Under each motor of a spraying drone hangs a nozzle. This part carries it and feeds it with liquid. Depths count from the part's top.

- Top: a silicone boot with a 17.4 mm bore grips the first 13 mm, shut by a crimped ring. Its bore has a groove for a bead at a depth of 2 mm, and the part must not pull out.
- Foot: a nozzle with a male M16 × 1.5 thread, 10 mm long, seals at a depth of 184 mm on a flat ring of 16 × 21 mm. Its skirt, 21.4 mm inside, reaches up to 170 mm.
- Inlet: a hose fitting with a male M6 thread, 12 mm long. It points inboard and up at 45°, on a line that crosses the axis at 40 mm, and seats 31 mm along that line.
- Pressure: 5 bar, with farm chemicals.
- No liquid may reach the boot.
- Knocks are taken by the boot.
- 18,000 a year.

A slanting inlet on a long tube would take several glued pieces, or one moulding. I mould it in PA6-GF30 over two cores, one from each end.

The cores don't meet: a 3 mm web stays between them, 12 mm above the inlet's line, and keeps liquid out of the boot. The rod is 18 mm wide. Its thinnest wet wall, just above the foot, is about 1.9 mm, so 5 bar gives 0.5 × 14.3 / (2 × 1.9) = 1.9 MPa.

The inlet would need a slanting slide. Instead a piece of nylon tube, 8 mm wide, lies in the mould and fuses with the 11 mm branch round it. A 4 mm hole is then drilled through to the bore.

A 20 mm bead near the top locks into the boot. The foot widens to 21 mm, which matches the seal and fits inside the nozzle's skirt. Its M16 thread is tapped 11 mm deep, so the nozzle's thread can't touch bottom before the seal is squeezed.

CAD program (CadQuery, mm):

```python
"""Drop rod. About the point where its branch meets its axis. The nozzle screws into its foot."""

import math
import cadquery as cq

DRAFT = 1
WALL = 3
HOSE_D = 4
POD_BOTTOM = -24
ROD_RING_T = 10
STUD_L = 13
BOOT_L = 41
ROD_D, ROD_END, ROD_BORE = 18, -246, 14
ROD_TOP = POD_BOTTOM - ROD_RING_T - BOOT_L + STUD_L
BEAD_D = 20
BEAD_L = 4
BRANCH_Z = -102
BRANCH_ANGLE = 45
BRANCH_D = 11
BRANCH_L = 31
LINER_D, LINER_START = 8, 13
SPIGOT_THREAD = 16
SPIGOT_PITCH = 1.5
SPIGOT_L = 10
ROD_FOOT_D = 21
NOZZLE_Z = -232


def tan(degrees):
    return math.tan(math.radians(degrees))


def turned(profile):
    """Revolves a profile of (diameter, z) about the rod's axis."""
    points = [(d / 2, z) for d, z in profile]
    return cq.Workplane("XZ").polyline(points).close().revolve(360, (0, 0, 0), (0, 1, 0))


def bore(d, start, end, draft):
    """A round bore along the rod's axis that narrows by its draft."""
    end_d = d - 2 * abs(end - start) * tan(draft)
    return turned([(0, start), (d, start), (end_d, end), (0, end)])


BRANCH_WAY = (-math.sin(math.radians(BRANCH_ANGLE)), 0, math.cos(math.radians(BRANCH_ANGLE)))
ROD_WEB_Z = BRANCH_Z + 12  # a web shuts the rod above its branch
drilled = True

foot, top = ROD_END - BRANCH_Z, ROD_TOP - BRANCH_Z
web = ROD_WEB_Z - BRANCH_Z
shoulder = NOZZLE_Z - BRANCH_Z
branch = cq.Plane(origin=(0, 0, 0), xDir=(0, 1, 0), normal=BRANCH_WAY)

rod = turned([
    (0, top),
    (ROD_D - 1, top),
    (BEAD_D, top - BEAD_L / 2),
    (ROD_D, top - BEAD_L),
    (ROD_D, shoulder),
    (ROD_FOOT_D, shoulder - 1),
    (ROD_FOOT_D, foot),
    (0, foot),
])
rod = rod.union(cq.Workplane(branch).circle(BRANCH_D / 2).extrude(BRANCH_L - 1.5))
rod = rod.cut(bore(SPIGOT_THREAD - SPIGOT_PITCH, foot, web, 0.5))
rod = rod.cut(bore(ROD_BORE - 0.5, top, web + WALL, DRAFT))
rod = rod.cut(cq.Workplane(branch).workplane(offset=LINER_START).circle(LINER_D / 2).extrude(BRANCH_L))
if drilled:
    rod = rod.cut(cq.Workplane(branch).circle(HOSE_D / 2).extrude(LINER_START))
    rod = rod.cut(cq.Workplane("XY", origin=(0, 0, foot)).circle(SPIGOT_THREAD / 2).extrude(SPIGOT_L + 1))

result = rod
```
